The rotor core of a ten-pole servo motor is a stack, 70 mm long, that carries magnets on its outside. Design its lamination; 0.5 mm steel is in stock, which makes 1.68 million a year.

- Shaft: 55.96 mm, with a round-ended key 16 mm wide and 63 mm long, whose top is 32 mm from the axis
- Magnets: two rows of ten, one behind the other, each 26.8 mm wide with parallel sides, curved to a radius of 47 mm underneath and 5 mm thick in the middle
- The rows must be turned by 3° against each other, half a cogging period.
- Magnets must be placed without a jig.
- The core should be in balance with its key fitted.
- Peak torque 71.6 N m, 3000 rpm
- The budget covers one die.

One die has to make both magnet rows. The poles are therefore set 1.5° to one side of the keyway. Half of the sheets go on turned over, and the rows come out 3° apart.

The sheet is M400-50A, stamped, 94 mm across with a 56 mm bore. Ten ribs, 2.2 mm wide and 1 mm high, stand between the magnets. The magnets leave 2.35 mm there, so each is placed within less than 0.1 mm a side, and the low ribs stay well below the magnets' tops.

The keyway is 16.04 mm wide and ends 32.3 mm from the axis, so the key bears on its sides and not on its top.

Ten 5 mm holes on a 78 mm circle pilot the strip through the die. The one opposite the key is opened to 6.3 mm. It offsets the room that the key leaves empty above itself and at its round ends.

The model, in OpenSCAD:

```openscad
// Rotor sheet.

$fn = 96;

CORE_KEY = [16, 10, 63, 6];
CORE_SEAT_D = 56;
SHEET_T = 0.5;
POLES = 10;
CORE_D = 94;
CORE_RIB = [2.2, 1];
CORE_HOLES = [78, 5];
CORE_RELIEF = 6.3;  // the hole opposite the key is larger, and offsets the room that the key leaves in its keyway
CORE_KEYWAY = 4.3;
STAGGER = 3;

module rounded_rectangle(size, r) {
    offset(r = r)
        square([size[0] - 2 * r, size[1] - 2 * r], center = true);
}

// The poles lie half the stagger beside the keyway, so that the second row is the same sheet turned over.
module rotor_sheet_outline() {
    difference() {
        union() {
            circle(d = CORE_D, $fn = 360);
            for (i = [0 : POLES - 1])
                rotate(90 + 180 / POLES + STAGGER / 2 + i * 360 / POLES)
                    translate([CORE_D / 2, 0])
                        rounded_rectangle([2 * CORE_RIB[1], CORE_RIB[0]], 0.3);
        }
        circle(d = CORE_SEAT_D, $fn = 360);
        translate([0, CORE_SEAT_D / 2])
            rounded_rectangle([CORE_KEY[0] + 0.04, 2 * CORE_KEYWAY], 0.4);
        for (i = [0 : POLES - 1])
            rotate(90 + i * 360 / POLES)
                translate([CORE_HOLES[0] / 2, 0])
                    circle(d = CORE_HOLES[1]);
        translate([0, -CORE_HOLES[0] / 2])
            circle(d = CORE_RELIEF);
    }
}

linear_extrude(SHEET_T)
    rotor_sheet_outline();
```
